This is the side cover of a low driverless cart. It closes one flank from the rear end to the nose and must come off for service.

Positions are from the floor under the drive axle: x forward, y outward, z up.
- Frame behind it: outer face at y = 298, with M5 threads at z = 153 and x = -612, -512, -412, -312, 120, 225 and 330.
- Deck: top at z = 180, edge at y = 297.5, rear corner rounded to 28 mm.
- Rear plate: ends at y = 249, outer face at x = -650.
- Nose cover: begins at x = 361.
- Drive wheel: 160 mm in diameter, centre at x = 0, z = 80; it moves 8 mm up and down, and must come off sideways with this cover in place.
- Charging block: 103 x 73 mm, centred at x = 276, z = 76.
- On ramps the floor comes up to z = 20.
- Nothing beyond y = 300 except screw heads.
- 60 a year.

With the frame at 298 and the limit at 300, the sheet is 2 mm thick. I choose DC01, laser-cut with all its openings, and powder-coated.

The rear corner is rolled to an outer radius of 30 mm, so its inside follows the deck's 28 mm corner. The return stops at y = 250, beside the rear plate. The lower edge is at z = 25, clear of the ramp, and the upper edge at 179.5, just below the deck's top.

The wheel arch has a radius of 92 mm. That is 12 mm more than the wheel's, and about 4 mm remain when the wheel rises by 8. Only 7.5 mm of sheet is left above the arch, but the deck's edge lies right behind it. That helps only on the cart. Once the cover is off, this strip alone joins its two halves: carried flat by its ends, the 2 kg cover bends the strip with about 2 N m, or 390 MPa, and DC01 yields at 280 MPa at most. So one screw stays in each half until last, and the cover is carried upright with a hand on each side of the arch. The arch is open downward, so the wheel can be changed with the skin in place.

Seven 5.5 mm holes take the screws. The charging window is 105 x 75 mm, 1 mm clear all round.

The model, in build123d:

```python
"""The side cover, placed as in the brief, except that outward is -y here."""

from build123d import *

CLEAR = {3: 3.4, 4: 4.5, 5: 5.5, 6: 6.6, 8: 9, 10: 11}  # clearance holes, ISO 273
HALF_W = 300
REAR_X = -650
SKIN_END_X = 360
SKIRT_Z = 25
DECK_Z = 180
SKIN_T = 2
SKIN_R = 30
SKIN_RETURN_Y = 250
SKIN_SCREW_Z = 153
SKIN_SCREWS_REAR = [-612 + 100 * k for k in range(4)]
SKIN_SCREWS_FRONT = [120 + 105 * k for k in range(3)]
ARCH_R = 92
INSIDE_Y = HALF_W - SKIN_T
CHARGE = (276, 76, 103, 73)  # charging block: x, z, long, high
WHEEL_D = 160
AXLE_Z = WHEEL_D / 2
CUT = Mode.SUBTRACT


def pane(x0, x1, y0, y1, r=0, mode=Mode.ADD):
    """A rectangle in a sketch, between its edges, with round corners if r is given."""
    with Locations(((x0 + x1) / 2, (y0 + y1) / 2)):
        if r:
            RectangleRounded(abs(x1 - x0), abs(y1 - y0), r, mode=mode)
        else:
            Rectangle(abs(x1 - x0), abs(y1 - y0), mode=mode)


def rounds(d, points, mode=CUT):
    """Circles in a sketch; holes unless another mode is given."""
    with Locations(*points):
        Circle(d / 2, mode=mode)


def bent(plane, thick, radius, *points):
    """The section of a folded sheet that lies to the left of the points, with that inside radius at each corner."""
    path = [Vector(*p) for p in points]
    left = [Vector(0, 0, 1).cross((b - a).normalized()) for a, b in zip(path, path[1:])]
    mitres = [left[0], *((a + b) / (1 + a.dot(b)) for a, b in zip(left, left[1:])), left[-1]]
    other = [p + m * thick for p, m in zip(path, mitres)]
    section = Face(Wire.make_polygon(path + other[::-1]))
    for k in range(1, len(path) - 1):
        outer, inner = (path[k], other[k]) if left[k - 1].cross(left[k]).Z > 0 else (other[k], path[k])
        for corner, r in ((inner, radius), (outer, radius + thick)):
            section = section.fillet_2d(r, [section.vertices().sort_by_distance(corner)[0]])
    return section.moved(plane.location)


window = True

with BuildPart() as skin:
    section = bent(Plane.XY.offset(SKIRT_Z), SKIN_T, SKIN_R - SKIN_T, (REAR_X, -SKIN_RETURN_Y), (REAR_X, -HALF_W), (SKIN_END_X, -HALF_W))
    extrude(section, amount=DECK_Z - 0.5 - SKIRT_Z, dir=(0, 0, 1))
    with BuildSketch(Plane.XZ.offset(INSIDE_Y)):
        rounds(2 * ARCH_R, [(0, AXLE_Z)], Mode.ADD)
        pane(-ARCH_R, ARCH_R, 0, AXLE_Z)
        rounds(CLEAR[5], [(x, SKIN_SCREW_Z) for x in SKIN_SCREWS_REAR + SKIN_SCREWS_FRONT], Mode.ADD)
        if window:
            with Locations(CHARGE[:2]):
                RectangleRounded(CHARGE[2] + 2, CHARGE[3] + 2, 2)
    extrude(amount=SKIN_T, mode=CUT)

result = skin.part
```
